- Job: one of six upright legs in the welded cage of a deep-sea lander.
- Heights are from the top of the foot plate on which it stands. Two rails meet it at each of 350, 1,290 and 1,975 mm, 120° apart. A 3 mm cap closes its top, with the cap's upper face at 1,995 mm.
- Rails, braces and stiffeners are cut to suit its surface and welded on. A stiffener stands on the inward side, up to 130 mm.
- Load: a beam end brings 0.74 kN m of bending at 1,290 mm, shared by the lengths above and below. At worst the whole lander, 12.8 kN, is set down on one leg.
- Sea water at 42.4 MPa. The cap has a 6 mm vent; the foot plate has none.
- 12 a year.

Bending sets the section. The shorter upper length takes 58% of 0.74 kN m, and a 40 mm tube with a 4 mm wall (3,700 mm³) bears 116 MPa; a 30 mm tube of the same wall would bear 228. Landing on one leg gives 28 MPa on 452 mm². Grade 2 titanium yields at 275 MPa, welds well and needs no coating in the sea.

Sealed, the tube would carry 236 MPa of hoop stress from the water alone, so it floods. One 6 mm hole, 25 mm above the foot, lets water in and out at the closed end. A second stands at 1,535 mm, and air leaves through the cap. Both holes go through one wall only, a quarter turn from the inward stiffener.

The length is 1,992 mm, which leaves 3 mm for the cap. At twelve a year the post is simply sawn square and drilled; all the coping is done on the pieces that meet it.

The part in build123d (millimetres):

```python
"""Post."""

from build123d import *

POST_D, POST_TOP = 40, 2020
POST_WALL, POST_CAP_T = 4, 3
FLOOD_D = 6
POST_FLOOD_Z = (50, 1560)
PAD_T = 15
FOOT_T = 10
POST_Z = PAD_T + FOOT_T
UP = (Align.CENTER, Align.CENTER, Align.MIN)
ALONG_Y = Rot(-90, 0, 0)

with BuildPart() as post:
    Cylinder(POST_D / 2, POST_TOP - POST_CAP_T - POST_Z, align=UP)
    Hole(POST_D / 2 - POST_WALL)
    with Locations(*[Pos(0, 0, z - POST_Z) * ALONG_Y for z in POST_FLOOD_Z]):
        Cylinder(FLOOD_D / 2, POST_D, align=UP, mode=Mode.SUBTRACT)

result = post.part
```
